- Carries the upright exhaust silencer of a generator set on the skid's deck.
- Datum: the silencer's axis, on the deck. x runs along the set, y across it.
- The silencer's flat bottom is 226 across, 47.3 above the deck. It has a condensate hole 4 across at x 80. With its lagging the silencer is 238 across.
- M8 threads in the deck: x ±30, y ±135. Their bolts are tightened from above with the silencer in place.
- Silencer and pipes are one welded piece of about 16 kg, with its centre about 460 up (estimates). The pipe is also bolted to a partition and a flange.
- Worst load: the lorry brakes at 1 g, along x or y, as the set may stand either way on it.
- Hot silencer; rain falls in from the roof grid.
- 400 a year.

A hat section does this with one blank and four bends. I laser-cut and fold it from 3.42 S235, weld its crown to the silencer and coat both with heat-resisting paint.

The crown is 200 across the set and 100 along it. It ends at x 50, so the condensate hole at x 80 drips freely. The hat is 47.3 high and open at both ends, so air passes under the hot silencer.

The feet reach out to y ±152. This puts the bolts beside the lagging, where a socket comes straight down on them.

Braking pushes with 16 x 9.81 = 157 N. Along y, at 460 up and over 270 between the bolt rows, that lifts one foot with at most 157 x 460 / 270 = 267 N. At the bend, 31 from the bolts, the stress is 267 x 31 / 195 = 42 MPa.

Along x it is worse. The hat tips on the ends of its feet, 80 from the far bolts, which hold 157 x 460 / 80 = 903 N, or 451 N each. About half the length of a foot, 50, takes this at the bend: 451 x 31 / 97 = 144 MPa. S235 yields at 235, so the stand holds even without the pipe's help.

The 10 mm holes let the welded exhaust line up with its flange and partition first.

The model, in build123d:

```python
"""Silencer stand. A hat section, built on its back: z = 0 is the crown's face under the silencer, and z runs down to the deck."""

from build123d import *

TANK_T = 2.66
PLATE, PLATE_R = 3.42, 4
CLEAR = {4: 4.5, 5: 5.5, 6: 6.6, 8: 9, 10: 11, 12: 13.5}
SKID_H = 180
GRID_X = 1955
TAIL_Y = 270
SILENCER_Y = TAIL_Y - 50
SILENCER_Z = 230
CUT = Mode.SUBTRACT
X, Y, Z = Vector(1, 0, 0), Vector(0, 1, 0), Vector(0, 0, 1)
ALL = (-3000, 3000)


def corners(width, height, at=(0, 0)):
    return [(at[0] + i * width / 2, at[1] + k * height / 2) for i in (-1, 1) for k in (-1, 1)]


def about(middle, size):
    return middle - size / 2, middle + size / 2


def rods(points, d, span, along="Z", mode=Mode.ADD):
    """Cylinders along an axis; the points give the other two coordinates in x, y, z order."""
    k = "XYZ".index(along)
    low, high = sorted(span)
    add([Solid.make_cylinder(d / 2, high - low, Plane(origin=(*p[:k], low, *p[k:]), z_dir=(X, Y, Z)[k])) for p in points], mode=mode)


def holes(points, d, span=ALL, along="Z"):
    rods(points, d, span, along, CUT)


def prism(sketch, span, along="Z", mode=Mode.ADD):
    """A sketch of the other two coordinates, extruded along an axis."""
    plane = {"X": Plane.YZ.offset(span[0]), "Y": Plane.XZ.offset(-span[0]), "Z": Plane.XY.offset(span[0])}[along]
    add([Solid.extrude(face, (X, Y, Z)["XYZ".index(along)] * (span[1] - span[0])) for face in (plane * sketch).faces()], mode=mode)


def fold(points, t, r, span, along):
    """Bent sheet. The points follow one face and the metal lies to their left; r is the inside radius, or one for each bend."""
    path = [Vector(p) for p in points]
    lefts = [Z.cross(b - a).normalized() for a, b in zip(path, path[1:])]
    mitres = [lefts[0], *((a + b) / (1 + a.dot(b)) for a, b in zip(lefts, lefts[1:])), lefts[-1]]
    other = [p + m * t for p, m in zip(path, mitres)]
    with BuildSketch() as section:
        Polygon(*path, *other[::-1], align=None)
        for k in range(1, len(path) - 1):
            radius = r[k - 1] if isinstance(r, list) else r
            outer, inner = (path[k], other[k]) if lefts[k - 1].cross(lefts[k]).Z > 0 else (other[k], path[k])
            fillet(section.vertices().sort_by_distance(outer)[0], radius + t)
            fillet(section.vertices().sort_by_distance(inner)[0], radius)
    prism(section.sketch, span, along)


def trough(width, depth):
    return [(-width / 2, depth), (-width / 2, 0), (width / 2, 0), (width / 2, depth)]


def lipped(width, depth, lip):
    """A trough whose edges turn inward by lip, or outward if lip is negative."""
    return [(lip - width / 2, depth), *trough(width, depth), (width / 2 - lip, depth)]


SILENCER_BOLTS = corners(60, 270, (GRID_X, SILENCER_Y))

h = SILENCER_Z - TANK_T - SKID_H
with BuildPart() as part:
    fold(lipped(200, h - PLATE, -52), PLATE, PLATE_R, about(0, 100), "X")
    holes([(x - GRID_X, y - SILENCER_Y) for x, y in SILENCER_BOLTS], CLEAR[8] + 1)

result = part.part
```
